Gripping face for the index fingertip of a robot hand; 500 a year.

The fingertip is an aluminium segment. Measure z from its joint axis toward the tip, which lies at 33.3 mm, and y toward the back of the finger.

- The seat begins at a step at z 7.3. Its floor slopes from y 2.2 there, through y 0.8 at z 19.3, to y −2.4 at z 30.8, then more steeply until it runs out at the tip at about y −3.6. The corner between step and floor has a radius of 2.1 mm.
- A rib on the floor, 4 mm wide with rounded ends, runs from z 11.9 to 21.3 and rises to y −1.6.
- At the step the finger is 11.6 mm wide and its front lies at y −4.5. The surfaces should meet flush.
- Load: 10 N square to the face, 13 mm from the tip, and friction along it.
- It must hold smooth objects without marking them, and must not peel off.
- Keep within 13 mm of width and y −10.

Holding smooth things without marks calls for a soft skin with some depth, so the pad is silicone, pressed in a mould. The mould also gives the surface its pattern at no extra cost.

The pad is flush with the metal at the step, then swells to about y −7.9 near the tip, where the finger touches first. At the load's point about 4.6 mm of rubber lies over the rib, enough to shape itself to an object.

A groove in the back fits the rib. The rib locates the pad for bonding, and takes friction forces that would otherwise only shear the adhesive.

The face carries ridges like a fingerprint: slanted loops 1 mm apart round the contact point, and nine straight grooves 0.8 mm apart near the root. The grooves are 0.35 mm wide and only 0.13 mm deep, so the ridges stay stiff and the pad leaves the mould easily.

The model, in CadQuery:

```python
"""Index pad."""

import math
import cadquery as cq

FAR = 60  # reaches through any piece
PAD_START, WHORL = 7.3, 13  # the whorl lies so far from the tip
RIDGE_PITCH, RIDGE_GAP, RIDGE_H = 1, 0.35, 0.13
length = 33.3


def outer_rows(length):
    """Skin of an outer segment with its pad; the last rows count from the tip."""
    tip = [(-15.5, 5.7, -5.3, 5.5, 0.6), (-13, 5.7, -6.2, 5, 0.2), (-10.5, 5.7, -7.1, 3.8, -0.3), (-7, 5.6, -7.9, 2.8, -1.1), (-4, 5.2, -7.7, 1.5, -2),
           (-2, 4.4, -6.7, 0.2, -2.6), (-0.7, 3.1, -5.2, -1.1, -2.9), (-0.15, 1.7, -4.1, -2.1, -3), (0, 0.5, -3.4, -2.7, -3.05)]
    return [(-8, 5.6, -3.9, 7.6, 1, 3.4, 2.8), (0, 5.7, -4, 7.3, 1, 3.4, 2.8), (7, 5.8, -4.5, 6.8, 1, 3, 2.7)] + [(length + z, *r, 2.5, 2.5) for z, *r in tip]


def running(steps):
    """Running totals, from 0."""
    totals = [0]
    for step in steps:
        totals.append(totals[-1] + step)
    return totals


def interval(starts, s):
    """Index of the interval that holds s."""
    return min(sum(start <= s for start in starts), len(starts) - 1) - 1


def even(rows, count, sizes=4):
    """Rows at even steps, on curves that pass through the given ones and never overshoot them."""
    steps = [math.hypot(b[0] - a[0], max(abs(v - u) for u, v in zip(a[1:sizes], b[1:sizes]))) for a, b in zip(rows, rows[1:])]
    rates = [[(v - u) / h for u, v in zip(a, b)] for a, b, h in zip(rows, rows[1:], steps)]
    slopes = [rates[0], *([2 * p * q / (p + q) if p * q > 0 else 0 for p, q in zip(a, b)] for a, b in zip(rates, rates[1:])), rates[-1]]
    starts, out = running(steps), []
    for i in range(count):
        s = i * starts[-1] / (count - 1)
        k = interval(starts, s)
        t, h = (s - starts[k]) / steps[k], steps[k]
        out.append([(1 + 2 * t) * (1 - t) ** 2 * a + t * (1 - t) ** 2 * h * p + t * t * (3 - 2 * t) * b + t * t * (t - 1) * h * q for a, b, p, q in zip(rows[k], rows[k + 1], slopes[k], slopes[k + 1])])
    return out


def spaced(points, count):
    """So many steps of one length along a chain of points."""
    run, out = running(math.dist(a, b) for a, b in zip(points, points[1:])), []
    for s in (run[-1] * k / count for k in range(count + 1)):
        i = interval(run, s)
        out.append(tuple(a + (b - a) * (s - run[i]) / (run[i + 1] - run[i]) for a, b in zip(points[i], points[i + 1])))
    return out


def oval(x0, x1, y0, y1, mid, full_front, full_back, count=24):
    """Points round a section, from the middle of its front. Fullness 2 is an ellipse, 6 nearly a rectangle."""
    fine = []
    for t in (math.pi * (k / 360 - 0.5) for k in range(721)):
        c, s = math.cos(t), math.sin(t)
        n, high = (full_back, y1 - mid) if s > 0 else (full_front, mid - y0)
        r = (abs(c) ** n + abs(s) ** n) ** (-1 / n)
        fine.append(((x0 + x1) / 2 + (x1 - x0) / 2 * r * c, mid + high * r * s))
    return spaced(fine, count)[:-1]


def lofted(rings):
    """A solid through closed rings of points."""
    wires = []
    for ring in rings:
        edge = cq.Edge.makeSpline([cq.Vector(*p) for p in ring], periodic=True, parameters=list(range(len(ring) + 1)))
        wires.append(cq.Wire.assembleEdges([edge]))
    return cq.Workplane(obj=cq.Solid.makeLoft(wires))


def rings_of(rows, count):
    return [[(x, y, z) for x, y in oval(-half, half, *rest)] for z, half, *rest in even(rows, count)]


def smaller(rows, by):
    """Rows of a rounded tip that lie so much under the given ones."""
    end, out = rows[-1][0], []
    for z, half, y0, y1, mid, *full in rows:
        less = min(by, (y1 - y0) / 6)
        out.append((z - by * max(0, 1 - (end - z) / 6), half - less, y0 + less, y1 - less, mid, *full))
    return out


def pad_key(length):
    """Rib under a finger pad, which locates it"""
    z0, z1 = PAD_START + 4.6, length - 12
    return (
        cq.Workplane("XZ", origin=(0, 4, (z0 + z1) / 2))
        .rect(4, z1 - z0)
        .extrude(5.6)
        .edges("|Y")
        .fillet(1.9)
    )


def pad_zone(length):
    """Where a finger is rubber."""
    edge = [(-12, PAD_START), (2.2, PAD_START), (0.8, length - 14), (-2.4, length - 2.5), (-4.6, length + 2), (-12, length + 2)]
    zone = cq.Workplane("YZ", origin=(-12, 0, 0)).polyline(edge).close().extrude(24)
    for (y, z), radius in zip(edge[1:4], (2.1, 30, 10)):
        zone = zone.edges(cq.selectors.NearestToPointSelector((0, y, z))).fillet(radius)
    return zone.cut(pad_key(length))


def fingerprint(rows, centre, loops, lines):
    """The grooves between a pad's ridges: slanted loops round centre, and straight lines near the root."""
    plane = cq.Workplane("XZ", origin=(0, 3, 0))
    grooves = plane.pushPoints([(0, z + RIDGE_GAP / 2) for z in lines]).rect(24, RIDGE_GAP).extrude(15)
    above = cq.Workplane(origin=(-20, -20, lines[-1] + 0.8)).box(40, 40, FAR, centered=False)
    for r in (RIDGE_PITCH * (k + 0.6) for k in range(loops)):
        loop = (
            plane.moveTo(*centre)
            .ellipse(r + 2.2 + RIDGE_GAP, r + RIDGE_GAP, 62)
            .ellipse(r + 2.2, r, 62)
            .extrude(15)
        )
        grooves = grooves.union(loop.intersect(above))
    under = lofted(rings_of(smaller(rows, RIDGE_H), 34))
    return grooves.cut(under)


def finger_pad_skin(length):
    rows, lines = outer_rows(length), [PAD_START + 0.6 + 0.8 * k for k in range(int((length - 25.5) / 0.8))]
    skin = lofted(rings_of(rows, 34))
    return skin.cut(fingerprint(rows, (0.3, length - WHORL), 10, lines))


result = finger_pad_skin(length).intersect(pad_zone(length))
```
